- Bottom of the steel stand under a painting robot. It spreads the robot's loads to a concrete floor.
- Datum: the plate's centre, on the floor.
- Floor anchors: four M12 studs at (±360, ±360) mm.
- Above: a square steel column, 300 mm outside with an 8 mm wall, stands on the centre. A bracket 100 mm long props the middle of each side.
- While the finished stand is machined on top, two M8 tie rods at (±20, 0) must pass up through this plate.
- Worst load, when the robot hits its end stops: 3 kN m of overturning and 5 kN m of twist about the vertical.
- Room on the floor: 900 mm square.
- Indoors, with water-based paint splashes. 300 a year.

Overturning lifts two anchors with 3,000 / 0.72 / 2 = 2.1 kN each, 210 mm outside the column's face. If only the 300 mm strip in line with the column bends, a 12 mm plate sees 2 × 2,100 × 210 / 7,200 = 123 MPa. That is about half the yield of S235, without counting the brackets.

The twist adds 5,000 / (4 × 0.509) = 2.5 kN of shear at each anchor.

The plate is 820 mm square, which leaves 50 mm from each anchor's centre to the edge and stays inside the room. The anchor holes are 14 mm, for some error in the drilled floor. One 60 mm hole in the middle passes both tie rods.

It is a flat outline with five holes, so it is laser cut and needs no tooling. S235 welds readily to the column.

The model, in CadQuery:

```python
"""Floor plate."""

import cadquery as cq


def corners(x, y, about=(0, 0)):
    return [(about[0] + a * x, about[1] + b * y) for a, b in ((1, 1), (-1, 1), (-1, -1), (1, -1))]


FLOOR_PLATE = 820
PLATE_R = 4
PLATE_T = 12
ANCHORS = corners(360, 360)
VENT = 60

plate = (
    cq.Workplane("XY")
    .rect(FLOOR_PLATE, FLOOR_PLATE)
    .extrude(PLATE_T)
    .edges("|Z")
    .fillet(PLATE_R)
)
plate = plate.cut(cq.Workplane("XY").pushPoints(ANCHORS).circle(14 / 2).extrude(PLATE_T))
plate = plate.cut(cq.Workplane("XY").circle(VENT / 2).extrude(PLATE_T))

result = plate
```
